A child's right foot rests on this part of a guided exoskeleton; the toes may overhang it. It lies on a 28 mm deep bar that reaches inward from the ankle. Measured from the ankle's line on the bar's upper face, the bar ends 72 mm inward and has M3 threads 56 mm inward, 7.5 mm before and behind the line. The ankle's fork and its screws take up the first 37 mm, and the part should stay within 160 mm, clear of the other foot's. Ahead of the line there is room for 80 mm before the front edge would strike the floor as the leg swings and the ankle tilts. The child may step on it with 100 N, 92 mm inward, in shoes or barefoot, so nothing may stand up from the tread. Two a year are wanted.

Bare feet call for a smooth tread, and two a year for a process without tools, so I laser-cut the plate from 2.5 mm aluminium sheet and paint it grey. The laser leaves sharp edges, and bare toes may hang over the front one: so all round, above and below, they are filed to a 0.5 mm radius before the plate is painted.

It begins 47 mm inward, 10 mm clear of the fork's screws, and is 90 mm wide, which puts its middle under the load. It reaches 75 mm forward, within the 80 allowed, and 60 mm back. The front corners have a 44 mm radius and almost meet in a half circle. At the heel the inner corner has 25 mm and the one beside the fork 8 mm.

Two countersunk M3 screws lie flush. Their heads need 1.7 mm of depth, so 2.5 mm of sheet leaves a short straight hole below. The load stands 20 mm beyond the bar's end: 2 N m. Even if only the 28 mm of plate in line with the bar carried it, the stress would be 69 MPa, well below yield.

CAD program (CadQuery, mm):

```python
"""Right footplate."""

import cadquery as cq

M3_HOLE = 3.4
M3_SINK = 6.72
FOOT_BOLT_X = 56
FOOT_BOLT_Y = 7.5
FOOT_X, FOOT_W, TOE, HEEL, FOOT_T = 47, 90, 75, 60, 2.5
TOE_R, HEEL_R, EDGE_R = 44, 25, 8
FOOT_ROUND = 0.5  # filed on the edges before painting, for bare toes

FOOT_BOLTS = [(FOOT_BOLT_X, s * FOOT_BOLT_Y) for s in (-1, 1)]

blank = (
    cq.Workplane("XY", origin=(FOOT_X, -HEEL, 0))
    .box(FOOT_W, TOE + HEEL, FOOT_T, centered=False)
    .edges("|Z and >Y")
    .fillet(TOE_R)
    .edges("|Z and <Y and >X")
    .fillet(HEEL_R)
    .edges("|Z and <Y and <X")
    .fillet(EDGE_R)
    .faces("|Z")
    .edges()
    .fillet(FOOT_ROUND)
)

plate = (
    blank.faces(">Z")
    .workplane(origin=(0, 0, FOOT_T))
    .pushPoints(FOOT_BOLTS)
    .cskHole(M3_HOLE, M3_SINK, 90)
)

result = plate
```
